- Encloses brake, angle sensor and cable entry at the inner end of a steered wheel drive.
- Datum: wheel leg's inboard face, inboard positive.
- Leg: bore 70 mm; six M5 screws on a 100 mm circle pass through this part.
- Brake: 56 mm across, ends at 9 mm. Shaft magnet ends at 23 mm.
- Sensor board: 56 mm disc, 1.6 mm thick, its back at 27 mm, two M3 screws 44 mm apart; solder tails up to 2.5 mm.
- Cable gland M16 x 1.5, pointing up, axis at 18 mm; its hexagon is 23 mm across corners and must turn.
- Steering axis: vertical, at -65 mm. The nearest frame wall is 113 mm from it.
- Splash, IP44; the gland holds the cable's pull and screen.
- 160 a year, no castings.

A cup turned from 6061 bar gives a stiff, conducting housing without a mould, and keeps the sensor on the shaft's axis. A spigot of 69.9 mm, 3 mm long, centres it in the leg, and an 8 mm flange of 114 mm takes the six screws.

The cup is 78 mm outside and 66 mm inside. Its floor at 27 mm carries the board, so the board's face stands 2.4 mm from the magnet. A 36 mm recess, 3 mm deep, makes room for the solder tails.

The gland needs a flat seat, so one is milled 37.5 mm above the axis. That leaves 4.5 mm of wall, three turns of thread. Its hexagon would foul the flange by 1.5 mm, so a pocket 28 mm wide and 3 mm deep is milled there.

The cup ends at 36 mm. As the wheel steers, its corner sweeps about 108 mm from the steering axis, clear of the frame wall.

The spigot leaves a gap of 0.05 mm all round, and bare metal faces let splashes creep in. For IP44 a bead of silicone therefore goes on the flange's face, between the spigot and the six screws. It is a neutral-cure one, as the acid from the common kind corrodes the board, and it is renewed whenever the cap comes off. The leg's outboard joint leads into the same room, so the drive's designer is asked for the same bead there, between bore and screws.

The board's two M3 holes are blind, since holes through the 9 mm floor would let water in along the threads. They are tapped 5 mm deep and drilled to 7 mm, point included, which leaves 2 mm of metal. The board's designer is asked for M3 x 6 screws: through the board they reach 4.4 mm into the thread, where 8 mm ones would need 6.4 mm and jam before they hold.

The part in CadQuery (millimetres):

```python
"""End cap. z = 0 is on the steering axis and z runs outboard, so the leg's inboard face is at z = -65; y points up."""

import cadquery as cq

CLEAR = {3: 3.4, 4: 4.5, 5: 5.5, 6: 6.6, 8: 9, 10: 11}

HOUSING_D = 114
HOUSING_IN = -46
SHIELD_T = 4
DRIVE_SCREWS = (100, 6)  # circle, count
LEG_BORE = 70
LEG_IN = HOUSING_IN - SHIELD_T
KNUCKLE_T = 15
LEG_OUT = LEG_IN - KNUCKLE_T
CAP_T, CAP_D, CAP_FLOOR, CAP_END, CAP_RECESS, CAP_CABLE_Z, CAP_CABLE_D = 8, 78, -92, -101, 36, -83, 16
CAP_FLAT = 37.5
GLAND_ROOM = 28
GLAND_ROOM_DEPTH = 3
ENCODER_HOLES = [(-22, 0), (22, 0)]

flange, bore = LEG_OUT - CAP_T, LEG_BORE - 4
spigot = LEG_BORE - 0.1

cap = (
    cq.Workplane("XZ")
    .polyline([
        (0, CAP_END),
        (CAP_D / 2 - 2, CAP_END),
        (CAP_D / 2, CAP_END + 2),
        (CAP_D / 2, flange),
        (HOUSING_D / 2 - 0.5, flange),
        (HOUSING_D / 2, flange + 0.5),
        (HOUSING_D / 2, LEG_OUT),
        (spigot / 2, LEG_OUT),
        (spigot / 2, LEG_OUT + 2.5),
        (spigot / 2 - 0.5, LEG_OUT + 3),
        (bore / 2, LEG_OUT + 3),
        (bore / 2, CAP_FLOOR),
        (CAP_RECESS / 2, CAP_FLOOR),
        (CAP_RECESS / 2, CAP_FLOOR - 3),
        (0, CAP_FLOOR - 3),
    ])
    .close()
    .revolve(360, (0, 0, 0), (0, 1, 0))
)

screw_holes = (
    cq.Workplane("XY", origin=(0, 0, LEG_OUT))
    .polarArray(DRIVE_SCREWS[0] / 2, 0, 360, DRIVE_SCREWS[1])
    .circle(CLEAR[5] / 2)
    .extrude(-CAP_T)
)
cap = cap.cut(screw_holes)

# blind M3 threads for screws M3 x 6: no way in for water
thread = (
    cq.Workplane("XZ")
    .polyline([(0, 0), (1.5, 0), (1.5, -5), (1.25, -5), (1.25, -6.25), (0, -7)])
    .close()
    .revolve(360, (0, 0, 0), (0, 1, 0))
)
for x, y in ENCODER_HOLES:
    cap = cap.cut(thread.translate((x, y, CAP_FLOOR)))

# seat of the gland
seat = cq.Workplane("XY", origin=(0, CAP_FLAT, CAP_END)).box(
    2 * CAP_D, CAP_D - CAP_FLAT, flange - CAP_END, centered=(True, False, False)
)
cap = cap.cut(seat)

# room for its hexagon to turn
gland_room = (
    cq.Workplane("XY", origin=(0, CAP_FLAT, flange))
    .box(GLAND_ROOM, HOUSING_D - CAP_FLAT, GLAND_ROOM_DEPTH, centered=(True, False, False))
    .edges("|Z")
    .fillet(8)
)
cap = cap.cut(gland_room)

cable_hole = cq.Workplane("XZ", origin=(0, CAP_FLAT, CAP_CABLE_Z)).circle(CAP_CABLE_D / 2).extrude(8)
cap = cap.cut(cable_hole)

result = cap
```
